- What it does: the bar that a person grips to push and steer a cart of up to 300 kg.
- It spans two upright handle arms of 10 mm aluminium 6061 plate, whose inner faces are 466 mm apart. Their rounded tips have a radius of 26 mm, centred on the bar's axis.
- The axis is level, 1,177 mm above the floor.
- Load: 300 N forward, at worst all of it at mid-span.
- Used with work gloves and bare hands, in a dusty workshop.
- The bar must not turn or rattle.
- Yearly need: 150.

A gloved hand closes well round 32 mm, and that leaves 10 mm of each arm's tip around the bar for a weld. Since the arms are aluminium, the bar is too: it can be welded all round to them, which also keeps it from turning.

It is round tube with a 4 mm wall, sawn square to 466 mm so that it butts between the plates. They close its ends, and no plugs are needed. But welded all round, a plain tube would be airtight, and its heated air would blow through the last of the weld. So a 4 mm vent hole is drilled through one wall and deburred before welding, 20 mm from an end and facing the floor.

Taken as simply supported, the worst moment is 300 × 466 / 4 = 35 N m. With a section modulus of 2,199 mm³ that is 16 MPa, low enough even for 6061 softened by welding. The bar weighs 0.44 kg. Bar and arms are powder coated together after welding.

The part in OpenSCAD (millimetres):

```openscad
// Push bar, drawn upright: Z is its axis, and z = 0 is the end that meets one arm's inner face.

$fn = 96;

cabinet_half = 233;
bar_d = 32;

push_bar_wall = 4;
// lets the heated air out during welding; it faces -Y, which is the floor's side on the cart
vent_d = 4;
vent_z = 20;

bore = bar_d - 2 * push_bar_wall;
high = 2 * cabinet_half;
eps = 0.01;

difference() {
    cylinder(d = bar_d, h = high);
    translate([0, 0, -eps])
        cylinder(d = bore, h = high + 2 * eps);
    // from the axis out, so through one wall only
    translate([0, 0, vent_z])
        rotate([90, 0, 0])
            cylinder(d = vent_d, h = bar_d);
}
```
